Design the base that carries a sprue picker's turning column on a moulding machine's platen. Datum: the platen face and the vertical swivel axis, with the platen's edge 75 mm in front of the axis.

- Six M10 bolts in rows 50 mm either side of the axis, at 15, 55 and 95 mm from that edge. A 5 mm heat shield lies underneath.
- At 172 mm height a 170 mm steel disc turns on the base by 90 degrees. Its 30 mm pin has a 44 mm head that bears 18 mm below this face and is fitted from below.
- An M12 clamping stud stands 45 mm behind the axis. Its 24 mm washer also bears 18 mm down, and its hand lever needs access.
- An 8 mm locating pin enters 7.5 mm deep at 70 mm radius, in front or at one side.

Worst load: 950 N sideways, 560 mm up and 401 mm in front of the axis. Warm, oily air. 300 a year.

A foot, a post and a round flange make one hollow shape, which I sand cast in iron and mill only where something bears. The post is a channel with 8 mm walls, open at the back, so the pin goes in there and the lever can be reached.

Sideways bending is mild. Under the flange, 950 N x 406 mm on side walls about 92 mm long gives 9 MPa. Twist is the weak side of an open channel: 381 N m gives about 70 MPa if it could warp freely. Foot and flange hinder that, and I would test it.

The flange is 18 mm thick at the spot faces for pin and lever. Two reamed holes, 10 mm deep, take the locating pin. It presses with 5.4 kN, about 110 MPa on the iron. The foot is 195 x 125 x 18 mm, with milled ledges under the bolt heads. Draft of 1.5 degrees runs both ways from the middle plane.

The model, in CadQuery:

```python
"""Base."""

import math
import cadquery as cq

SIDES = (-1, 1)
CLEAR = {3: 3.4, 4: 4.5, 5: 5.5, 6: 6.6, 8: 9, 10: 11, 12: 13.5}  # ISO 273 clearance holes
LEAD_IN = 0.5
DRAFT = 1.5
SHIELD_T = 5
FOOT_X, FOOT_W, FOOT_T = (-75, 120), 125, 18
PLATEN_HOLES = [(FOOT_X[0] + d, s * 50) for d in (15, 55, 95) for s in SIDES]  # platen pattern of small pickers, M10 or 3/8-16
BASE_TOP, BASE_FLANGE_T = 172, 18
POST_FRONT, POST_BACK, POST_HALF, POST_WALL = -52, (92, 40), 38, 8  # the post's back slopes from foot to flange
FOOT_WINDOW_END, FOOT_LEDGE, LEVER_SPOT = 62, POST_HALF + 2, 26
FLANGE_D = 170
PIN_D = 30
PIN_HEAD = (44, 8)
LOCK_R = 45
INDEX_R, INDEX_PIN = 70, 8  # the pin takes the torque about the swivel; the lever takes up its play


def rounds(d, span, spots=((0, 0),)):
    """Upright cylinders between the two heights of span."""
    return cq.Workplane("XY", origin=(0, 0, span[0])).pushPoints(list(spots)).circle(d / 2).extrude(span[1] - span[0])


def rise(run):
    return run * math.tan(math.radians(DRAFT))


def drafted(corners, half):
    """A cast shape on both sides of its parting plane."""
    parting = cq.Workplane("XZ").polyline(corners).close().val()
    end = parting.offset2D(-rise(half), "intersection")[0]
    right, left = [
        cq.Workplane(obj=cq.Solid.makeLoft([parting, end.translate(cq.Vector(0, s * half, 0))])) for s in SIDES
    ]
    return right.union(left)


def base_casting():
    """The base's outside, parted at y = 0."""
    low, top, under = SHIELD_T, BASE_TOP, BASE_TOP - BASE_FLANGE_T - 2
    foot_top = SHIELD_T + FOOT_T

    lean = rise(FLANGE_D / 2)
    flange = rounds(FLANGE_D, (under - 3, top + 3)).intersect(
        cq.Workplane("YZ", origin=(-90, 0, 0))
        .polyline([(0, under), (90, under + lean), (90, top), (-90, top), (-90, under + lean)])
        .close()
        .extrude(180)
    )

    lean = rise(FOOT_W / 2)
    z0, z1 = low - lean, foot_top + lean + 1.6
    foot = drafted([(FOOT_X[0], z0), (FOOT_X[1], z0), (FOOT_X[1], z1), (FOOT_X[0], z1)], FOOT_W / 2).intersect(
        cq.Workplane("XY", origin=(sum(FOOT_X) / 2, 0, low))
        .rect(FOOT_X[1] - FOOT_X[0] + 2, FOOT_W + 2)
        .extrude(foot_top + 9 - low)
        .edges("|Z")
        .fillet(9)
    )

    post = drafted(
        [(POST_FRONT, foot_top - 9), (POST_BACK[0], foot_top - 9), (POST_BACK[1], under + 9), (POST_FRONT, under + 9)],
        POST_HALF,
    )
    post = post.edges().filter(lambda e: abs(e.Center().y) > POST_HALF - 0.1 and e.Center().x < POST_FRONT + 3).fillet(8)

    def is_root(edge):
        middle = edge.positionAt(0.5)
        return (
            POST_FRONT - 1 < middle.x < POST_BACK[0]
            and abs(middle.y) < POST_HALF + 0.1
            and foot_top < middle.z < under + 3
            and edge.BoundingBox().zlen < 3
        )

    return flange.union(foot).union(post).edges().filter(is_root).fillet(3)


def base_core():
    """The room in the base's post, open to the back and through the foot."""
    front, half, roof = POST_FRONT + POST_WALL, POST_HALF - POST_WALL, BASE_TOP - BASE_FLANGE_T - 2
    floor = SHIELD_T + FOOT_T + 5
    back = POST_BACK[0] + 4
    roof_end = LOCK_R + 7  # behind the post, within the lever's spot
    return (
        cq.Workplane("XZ", origin=(0, half, 0))
        .polyline([
            (front, 0), (FOOT_WINDOW_END, 0), (FOOT_WINDOW_END, floor), (back, floor),
            (back, roof - 22), (roof_end, roof), (front, roof),
        ])
        .close()
        .extrude(2 * half)
        .edges("|Y").edges(cq.selectors.NearestToPointSelector((FOOT_WINDOW_END, 0, floor))).fillet(4)
        .edges("|Y").edges(cq.selectors.NearestToPointSelector((front, 0, roof))).fillet(5)
        .edges()
        .filter(lambda e: abs(e.Center().y) > half - 0.1 and (e.Center().x < front + 6 or e.Center().z > roof - 0.1))
        .fillet(4)
    )


under, foot_top = BASE_TOP - BASE_FLANGE_T, SHIELD_T + FOOT_T
base = base_casting()
base = base.cut(rounds(LEVER_SPOT, (under - 4, under), [(LOCK_R, 0)]))
base = base.cut(base_core())
for s in SIDES:  # milled ledges under the bolts' heads
    base = base.cut(
        cq.Workplane("XY", origin=(sum(FOOT_X) / 2, s * (FOOT_LEDGE + FOOT_W) / 2, foot_top))
        .rect(FOOT_X[1] - FOOT_X[0] + 2, FOOT_W - FOOT_LEDGE)
        .extrude(5)
    )
base = base.cut(rounds(CLEAR[10], (0, foot_top), PLATEN_HOLES))

# reamed and bored holes, with a lead-in at the top
base = base.cut(rounds(PIN_D, (BASE_TOP, under)))
base = base.cut(rounds(INDEX_PIN + 0.03, (BASE_TOP, BASE_TOP - 10), [(-INDEX_R, 0), (0, -INDEX_R)]))
base = base.faces(">Z").edges("%CIRCLE").filter(lambda e: e.radius() < PIN_D).chamfer(LEAD_IN)

base = base.cut(rounds(PIN_HEAD[0] + 2, (under - 4, under)))
base = base.cut(rounds(CLEAR[12], (under, BASE_TOP), [(LOCK_R, 0)]))

result = base
```
